Inside a micro servo, one compound gear takes the drive from a neighbouring axis and gives it back to that same axis, slower. It turns on a fixed, hardened 1.0 mm pin, 5.7 mm from that axis. All teeth are module 0.3, 20 degrees.

Heights count from the gear below it on the pin, on which it may rest:
- Driver: 9 teeth, shifted +0.55, from -0.15 to 1.85.
- Driven wheel: 29 teeth, shifted -0.55, thinned by 0.03, from 1.95 to 4.55. It comes down from above at assembly.
- A fixed boss at 4.8 limits the pin's free length.

At stall it passes 0.086 N m, and the driven wheel pushes back with 60 N. It turns at about 320 rpm for short moves, greased. Play shows at the servo's horn, so keep it small. 100,000 a year.

Both meshes share 5.7 mm centres, so both have 38 teeth: a 29-tooth wheel below and a 9-tooth pinion above, with shifts of -0.55 and +0.55 to suit the partners.

The pinion settles the material. On the driven wheel's 2.6 mm face, 60 N presses the flanks together at about 1,500 MPa, which only hardened steel bears. I use case-hardening steel at 58 HRC. The pinion stands directly on the wheel, where a hob couldn't run out, so the gear is metal injection moulded in one piece with all its teeth.

The wheel carries only 86 / 4.35 = 20 N, so 1.7 mm of face is enough. Its teeth are thinned by 0.05 mm for play. The bore is sized to 1.02 mm, with a lead-in below for the pin, and leaves 0.63 mm of steel under the pinion's roots.

At 4.65 mm long, the gear floats 0.15 mm under the boss. Chamfered upper tooth ends let the next wheel drop in.

The model, in CadQuery:

```python
"""Third gear."""

import math
import cadquery as cq

deck_t = 1.1
recess_h = 1.1
module = 0.3
shift, topping, pressure_angle, root_round = 0.55, 0.15, 20, 0.06
slow_pinion = 9
slow_wheel = 29
first_wheel_t, second_wheel_t, third_wheel_t, output_t = 1.0, 1.0, 1.7, 2.6
third_backlash = 0.05
gear_gap = 0.2
lead_in = 0.3
tooth_lead, tooth_lead_h = 0.4, 0.15  # the pinions' tooth ends are chamfered, for the next wheel to drop into mesh
pin_bore = 1.02
motor_l = 12
board_t = 0.8
seat_roof = 0.9
pip_h = 0.1
z_board_seat = recess_h + seat_roof
z_board = z_board_seat + pip_h
z_motor = z_board + board_t
z_under_deck = z_motor + motor_l
z_deck = z_under_deck + deck_t
z_first = z_deck + gear_gap
z_second = z_first + first_wheel_t + gear_gap
z_third = z_second + second_wheel_t + gear_gap
z_output = z_third + third_wheel_t + gear_gap
third_gear_l = z_output + output_t + tooth_lead_h - z_third


def polar(r, angle):
    return (r * math.cos(angle), r * math.sin(angle))


def tip_d(teeth, shifted):
    """Outside diameter of a gear; pinions are topped to keep a land."""
    return module * (teeth + 2 + 2 * shifted - (2 * topping if shifted > 0 else 0))


def gear_outline(teeth, shifted, thinned=0.0):
    """Involute spur teeth with rounded roots, one of them on +X."""
    alpha = math.radians(pressure_angle)
    pitch_r = module * teeth / 2
    base_r, root_r, tip_r = pitch_r * math.cos(alpha), pitch_r - module * (1.25 - shifted), tip_d(teeth, shifted) / 2
    thickness = module * (math.pi / 2 + 2 * shifted * math.tan(alpha)) - thinned

    def half(r):
        roll = math.acos(min(base_r / r, 1))
        return thickness / (2 * pitch_r) + math.tan(alpha) - alpha - math.tan(roll) + roll

    mid_r = (2 * base_r + tip_r) / 3
    foot_r, round_angle = math.sqrt(root_r * (root_r + 2 * root_round)), half(base_r) + math.asin(root_round / (root_r + root_round))
    step = 2 * math.pi / teeth
    outline = cq.Workplane("XY").moveTo(*polar(foot_r, -half(base_r)))
    for k in range(teeth):
        a = k * step
        outline = (
            outline.lineTo(*polar(base_r, a - half(base_r)))
            .threePointArc(polar(mid_r, a - half(mid_r)), polar(tip_r, a - half(tip_r)))
            .threePointArc(polar(tip_r, a), polar(tip_r, a + half(tip_r)))
            .threePointArc(polar(mid_r, a + half(mid_r)), polar(base_r, a + half(base_r)))
            .lineTo(*polar(foot_r, a + half(base_r)))
            .tangentArcPoint(polar(root_r, a + round_angle), relative=False)
            .threePointArc(polar(root_r, a + step / 2), polar(root_r, a + step - round_angle))
            .tangentArcPoint(polar(foot_r, a + step - half(base_r)), relative=False)
        )
    return outline.close()


def pinion(teeth, length):
    """A pinion's teeth, chamfered at their upper end."""
    r = tip_d(teeth, shift) / 2
    chamfer = (
        cq.Workplane("XZ")
        .polyline([(r - tooth_lead, length), (r + tooth_lead, length - 2 * tooth_lead_h), (r + tooth_lead, length)])
        .close()
        .revolve(360, (0, 0), (0, 1))
    )
    return gear_outline(teeth, shift).extrude(length).cut(chamfer)


bore = pin_bore
wheel_teeth = slow_wheel
wheel_t = third_wheel_t
backlash = third_backlash
pinion_teeth = slow_pinion
length = third_gear_l

pin_hole = (
    cq.Workplane("XZ")
    .polyline([(0, 0), (bore / 2 + lead_in, 0), (bore / 2, lead_in), (bore / 2, length), (0, length)])
    .close()
    .revolve(360, (0, 0), (0, 1))
)

result = (
    gear_outline(wheel_teeth, -shift, backlash)
    .extrude(wheel_t)
    .union(pinion(pinion_teeth, length))
    .cut(pin_hole)
)
```
